In the front panel of an outdoor robot is an opening with a scanner looking out from behind it. Design what lines that opening and closes it toward the inside.

Zero is the opening's centre on the panel's outer face. The opening is a trapezoid, 200 mm wide at the top, 290 at the foot and 116 high. The panel is 3 mm ABS, bowed upward along a radius of 1,850 mm. A flat pane, 100 × 78 × 2, sits with its front face 36 mm deep, centred 18 mm up; 88 × 66 of it must stay clear.

A loudspeaker, 96 × 36 × 50 mm, stands above with its front facing down, 68 mm up and centred 26 mm deep. Two 2.9 tapping screws hold it at 54 mm to either side. It has to be heard in front of the robot.

Visible, rained on, two a year.

The shape runs from a trapezoid to a smaller rectangle and has a loudspeaker seat on its roof. Folded sheet would need many joints, each a leak, so I print it in one piece of resin and paint it.

A rim laps behind the panel, 5 mm at the top, and its front follows the panel's bow so that the bond line stays even. From there four slanting walls lead to the clear 88 × 66 mm. Behind that opening a flat edge 7 mm wide takes the pane.

On the roof stands a low box, open at the top, on which the loudspeaker is screwed. Nine slots of 5 × 16 mm let the sound down into the recess, which opens to the front. Facing down, they are sheltered from direct rain. The screws bite in 2.3 mm holes, 9 mm deep.

CAD program (CadQuery, mm):

```python
"""Recess liner."""

from math import sqrt
import cadquery as cq

SHELL_WALL = 3
BELLY_R = 1850
GLUE = 0.15
RECESS_H = 116
RECESS_TOP = 200
RECESS_FOOT = 290
PANE_W, PANE_H, PANE_DEPTH, PANE_UP = 88, 66, 34, 18
SPEAKER_SEAT = (68, -26)
SPEAKER_SCREW_X = 54
SPEAKER_SLOTS = 9


def block(x0, x1, y0, y1, z0, z1):
    return cq.Workplane("XY", origin=((x0 + x1) / 2, (y0 + y1) / 2, (z0 + z1) / 2)).box(
        abs(x1 - x0), abs(y1 - y0), abs(z1 - z0)
    )


def outline(points, r):
    """A face within corners (u, v)."""
    return cq.Sketch().polygon([*points, points[0]]).vertices().fillet(r).reset()


def recess_outline(grow=0):
    top, foot, high = RECESS_TOP / 2 + grow, RECESS_FOOT / 2 + 1.5 * grow, RECESS_H / 2 + grow
    return outline([(-foot, -high), (foot, -high), (top, high), (-top, high)], 5 + grow)


def pane(grow=0):
    u, v0, v1 = PANE_W / 2 + grow, PANE_UP - PANE_H / 2 - grow, PANE_UP + PANE_H / 2 + grow
    return outline([(-u, v0), (u, v0), (u, v1), (-u, v1)], 2 + grow)


def funnel(mouth, mouth_z, end, end_z):
    return (
        cq.Workplane("XY")
        .placeSketch(
            mouth.moved(cq.Location(cq.Vector(0, 0, mouth_z))),
            end.moved(cq.Location(cq.Vector(0, 0, end_z))),
        )
        .loft(ruled=True)
    )


def behind_panel(depth):
    """All that lies in front of this depth under the panel's bowed outer face."""
    edge = sqrt((BELLY_R - depth) ** 2 - 200 ** 2) - BELLY_R
    return (
        cq.Workplane("YZ")
        .moveTo(-200, edge)
        .threePointArc((0, -depth), (200, edge))
        .lineTo(200, 20)
        .lineTo(-200, 20)
        .close()
        .extrude(200, both=True)
    )


def make_recess_liner():
    seat, deep = SPEAKER_SEAT
    liner = (
        cq.Workplane("XY", origin=(0, 0, -7.5))
        .placeSketch(recess_outline(5))
        .extrude(7.5)
        .union(funnel(recess_outline(3), -7, pane(7), -PANE_DEPTH - 2))
        .union(block(-SPEAKER_SCREW_X - 6, SPEAKER_SCREW_X + 6, RECESS_H / 2, seat, deep - 14, deep + 14))
        .cut(behind_panel(SHELL_WALL + GLUE))
        .cut(block(-42, 42, RECESS_H / 2 + 1, seat, deep - 10, deep + 11))
    )
    slots = (
        cq.Workplane("XY", origin=(0, RECESS_H / 2 - 2, deep + 3))
        .rarray(9, 1, SPEAKER_SLOTS, 1)
        .box(5, 10, 16)
    )
    screws = (
        cq.Workplane("XZ", origin=(0, seat, deep))
        .pushPoints([(SPEAKER_SCREW_X, 0), (-SPEAKER_SCREW_X, 0)])
        .circle(2.3 / 2)
        .extrude(9)
    )
    window = cq.Workplane("XY", origin=(0, 0, -PANE_DEPTH - 5)).placeSketch(pane()).extrude(6)
    return (
        liner.cut(slots)
        .cut(screws)
        .cut(funnel(recess_outline(), -3, pane(), -PANE_DEPTH))
        .cut(window)
    )


result = make_recess_liner()
```
